This upright plate, 1,000 a year, rides along a router's beam and carries the vertical axis. From the middle of its lower edge (x, z) it holds, behind, M5 wheel axles at ±62, 128.5, and ±64, 16.5, the lower on 8.95 mm eccentric spigots of 0.75 mm throw, M5 idler screws at ±15, 124.9, and M5 motor posts on a 47.14 mm square round 0, 170; in front, 15 mm guide rails at x ±47, z 1 to 234, with M4 screws at 27.5, 87.5, 147.5 and 207.5. M5 screws pass to a motor block on its top edge, z 237, at ±11, 214, and M4 screws to a shelf at ±68, 199; an M5 stop post stands at 0, 17, the side edges strike stops at x ±75, and the cutter loads it with 188 N front to back, up to 99 mm below its lower edge.

Wheels on one face and guides on the other ask for a stiff flat plate. I take 6 mm S235, laser cut to 150 x 237 mm, with the side edges serving as the travel stops.

The guide rails need flatter, cleaner seats than cut and coated steel gives. Two strips, 21 mm wide and 0.3 mm deep, are milled over the full height and left bare. Beside each rail are two reamed holes for 4 mm dowels, at x ±37.5. The rail is pushed against them, so both rails end up parallel without a gauge.

The other holes follow their screws: M5 threads for upper axles, idlers, posts and stop, M4 for the rails, and clearance holes for the block and shelf. The lower wheels get 9 mm reamed holes at x ±63.25, so their eccentrics start with the throw level. Those have 0.5 mm lead-ins; the dowel holes keep 0.2 mm of theirs after the seats are milled. Two spare M4 threads lie at x ±68, z 58.

The model, in CadQuery:

```python
"""Carriage plate."""

import cadquery as cq

CLEAR = {3: 3.4, 4: 4.5, 5: 5.5, 6: 6.6}  # clearance holes, ISO 273
LEAD_IN = 0.5  # chamfer at the mouths of the reamed holes
DOWEL_PRESS = 0.02  # a dowel's hole is reamed so much under size
PLATE = 6
RAIL_H = 85
RIDGE = 3
WHEEL_ROOT = 21
WHEEL_PRELOAD = 0.04  # the eccentrics press each tyre so far onto its ridge
WHEEL_LIFT = RIDGE + WHEEL_ROOT / 2 - WHEEL_PRELOAD  # axle above or below the extrusion
ECC_THROW = 0.75
ECC_HOLE = 9
BELT_T = 1.4
BELT_FOLD = 2
CRIMP_T = 0.5
BELT_LIFT = CRIMP_T + BELT_FOLD - BELT_T  # the taut run, above the extrusion
PULLEY_OD = 12.22
IDLER_D = 15
IDLER_OFF = PULLEY_OD / 2 + BELT_T + IDLER_D / 2  # idlers to each side of the pulley
IDLER_PRESS = 0.1  # the belt's tension presses it on the idlers: they are drawn so far into it
IDLER_LIFT = BELT_LIFT + BELT_T + IDLER_D / 2 - IDLER_PRESS
MOTOR_P = 47.14
MOTOR_HOLES = [(u * MOTOR_P / 2, v * MOTOR_P / 2) for u in (-1, 1) for v in (-1, 1)]
BEAM_Z = 186
BEAM_TOP = BEAM_Z + RAIL_H
CARRIAGE_W, CARRIAGE_Z, CARRIAGE_TOP = 150, 156, 393
X_UPPER_WHEEL, X_LOWER_WHEEL = 62, 64
X_MOTOR_Z = 326
SPARE_X, SPARE_Z = 68, 214  # screws in two spare threads
SHELF_SCREW_X, SHELF_SCREW_Z = 68, 355
GUIDE_X, GUIDE_Z, GUIDE_TOP = 47, 157, 390
GUIDE_W = 15
GUIDE_PITCH = 60
GUIDE_MID = (GUIDE_Z + GUIDE_TOP) / 2
GUIDE_SCREW_ZS = [GUIDE_MID + (k - 1.5) * GUIDE_PITCH for k in range(4)]
GUIDE_SEAT, GUIDE_SEAT_XS = 0.3, (34.5, 55.5)  # milled flat and left bare
GUIDE_DOWEL_D = 4
GUIDE_DOWELS = [(s * (GUIDE_X - GUIDE_W / 2 - GUIDE_DOWEL_D / 2), z) for s in (-1, 1) for z in (GUIDE_SCREW_ZS[0], GUIDE_SCREW_ZS[-1])]
Z_POST_Z = 173  # the nut lands on this post
MOUNT_PITCH = 22
MOUNT_SCREW_Z = 370
SIDES = (-1, 1)


def from_foot(foot, holes):
    return {d: [(x, z - foot) for x, z in points] for d, points in holes.items()}


GUIDE_DOWEL_HOLE = GUIDE_DOWEL_D - DOWEL_PRESS
CARRIAGE_HOLES = from_foot(CARRIAGE_Z, {
    5: [(u, X_MOTOR_Z + v) for u, v in MOTOR_HOLES] + [(s * X_UPPER_WHEEL, BEAM_TOP + WHEEL_LIFT) for s in SIDES] + [(s * IDLER_OFF, BEAM_TOP + IDLER_LIFT) for s in SIDES] + [(0, Z_POST_Z)],
    4: [(s * GUIDE_X, z) for s in SIDES for z in GUIDE_SCREW_ZS] + [(s * SPARE_X, SPARE_Z) for s in SIDES],
    CLEAR[4]: [(s * SHELF_SCREW_X, SHELF_SCREW_Z) for s in SIDES],
    CLEAR[5]: [(s * MOUNT_PITCH / 2, MOUNT_SCREW_Z) for s in SIDES],
    GUIDE_DOWEL_HOLE: GUIDE_DOWELS,
    ECC_HOLE: [(s * (X_LOWER_WHEEL - ECC_THROW), BEAM_Z - WHEEL_LIFT) for s in SIDES]})


def upright_plate(wide, high, holes):
    """A steel plate that stands across the machine: origin at the middle of its foot, z toward the front."""
    plate = cq.Workplane("XY").box(wide, high, PLATE, centered=(True, False, False)).edges("|Z").fillet(3)
    for d, points in holes.items():
        spots = plate.faces(">Z").workplane(origin=(0, 0, PLATE)).pushPoints(points)
        if d in (ECC_HOLE, GUIDE_DOWEL_HOLE):
            plate = spots.cskHole(d, d + 2 * LEAD_IN, 90)
        else:
            plate = spots.hole(d)
    return plate


high, (inner, outer) = CARRIAGE_TOP - CARRIAGE_Z, GUIDE_SEAT_XS
result = (
    upright_plate(CARRIAGE_W, high, CARRIAGE_HOLES)
    .faces(">Z").workplane(origin=(0, 0, PLATE))
    .pushPoints([(s * (inner + outer) / 2, high / 2) for s in SIDES])
    .rect(outer - inner, high)
    .cutBlind(-GUIDE_SEAT)
)
```
